- Carries a telescope's secondary mirror and lets it be tilted by up to half a degree for alignment.
- The mirror is 191 mm across and weighs 1.75 kg. It hangs by three bonded pads, 36 mm across, centred at radius 48.
- A fixed bulkhead lies 18 mm behind the pads' upper face.
- Four M6 adjusting screws come through the bulkhead at radius 52, 90° apart, and push with their tips.
- A sprung central screw with 11 mm of M6 thread pulls back with about 180 N.
- A light baffle with a 204.8 mm bore fits round the outside and is held by four M4 screws from the side, in line with the adjusting screws and 5.5 mm behind the pads' upper face. They reach 6 mm into the plate.
- Any attitude, -20 to +35 °C. The mirror mustn't shift sideways.
- 60 a year.

The plate is a plain disc, so it is turned from 6061 bar and anodised. It is 204 mm across to fit the baffle, and 11 mm thick. That matches the central screw's thread and leaves 7 mm to the bulkhead, where half a degree at the rim moves only 0.9 mm.

The disc weighs 0.97 kg. With the mirror that is 27 N against the spring's 180 N, so it stays on its four screws in any attitude, with plenty over for the baffle.

Flat contact would let the mirror creep sideways. A flat-bottomed seat 6.2 mm across would leave 0.1 mm round the screw, and the mirror could still shift by that 0.1 mm. Each screw tip therefore stands in a 90° cone 8 mm across and 4 mm deep, cut with a spotting drill. The screw's chamfered tip centres in it without play, and with the tube level the 27 N can't climb a 45° flank against the spring's 180 N. Four M4 threads in the rim, at mid-thickness, hold the baffle. The mirror's side is left flat and unbroken except for the central thread, so the pads bond to a full face.

CAD program (build123d, mm):

```python
"""Tilt plate; z runs along the optical axis toward the bulkhead, and the pads' upper face lies at z = 637."""

import math
from build123d import *

PITCH = {3: 0.5, 4: 0.7, 5: 0.8, 6: 1, 8: 1.25, 10: 1.5, 12: 1.75, 12.7: 1.954}
TAP_DRILL = {3: 2.5, 4: 3.3, 5: 4.2, 6: 5, 8: 6.8, 10: 8.5, 12: 10.2, 12.7: 10.8}
LEAD_IN = 0.5
TILT_R = 102
TILT_W = (637, 648)
PUSH_R = 52
PUSH_CONE = 8  # across, at 90 degrees
HIGH = (Align.CENTER, Align.CENTER, Align.MAX)


def polar(r, angle):
    return r * math.cos(math.radians(angle)), r * math.sin(math.radians(angle))


def circle(r, count, start=0):
    return [polar(r, start + 360 * k / count) for k in range(count)]


def above(points, z):
    return [Pos(x, y, z) for x, y in points]


def radial(angle, r, z, sense=1):
    """On a cylinder about z: its own z points outward, its y along the axis."""
    return Plane((*polar(r, angle), z), x_dir=(*polar(sense, angle + 90), 0), z_dir=(*polar(1, angle), 0)).location


def deeper(spots, depth):
    return [spot * Pos(0, 0, -depth) for spot in spots]


def holes(spots, d, depth, clear=0.5):
    with Locations(*deeper(spots, -clear)):
        Cylinder(d / 2, depth + clear, align=HIGH, mode=Mode.SUBTRACT)


def tapped(spots, m, reach):
    """Blind threads for screws that go in by reach."""
    depth = math.ceil(reach + 1.6 * PITCH[m])
    holes(spots, m, depth)
    holes(spots, TAP_DRILL[m], depth + 2 * PITCH[m])


def corner(point):
    return min(vertices(), key=lambda v: math.hypot(v.X - point[0], v.Y - point[1]))


def outline(*points):
    """A polygon in the open sketch; a third number chamfers that corner."""
    Polygon(*[p[:2] for p in points], align=None)
    for p in points:
        if len(p) > 2:
            chamfer(corner(p), p[2])


def turned(*points):
    """Adds the ring that has this (r, z) section."""
    with BuildSketch(Plane.XZ) as section:
        outline(*points)
    revolve(section.sketch, Axis.Z)


DIAGONALS = (45, 135, 225, 315)


def push_screws():
    return circle(PUSH_R, 4, 45)


def skirt_screws(r):
    return [radial(a, r, sum(TILT_W) / 2) for a in DIAGONALS]


with BuildPart() as part:
    turned((0, TILT_W[0]), (TILT_R, TILT_W[0], LEAD_IN), (TILT_R, TILT_W[1], LEAD_IN), (0, TILT_W[1]))
    holes(above([(0, 0)], TILT_W[1]), 6, TILT_W[1] - TILT_W[0])
    with Locations(*above(push_screws(), TILT_W[1])):
        Cone(0, PUSH_CONE / 2, PUSH_CONE / 2, align=HIGH, mode=Mode.SUBTRACT)  # the screws' tips centre in these, so the mirror can't slip aside
    tapped(skirt_screws(TILT_R), 4, 6)

result = part.part
```
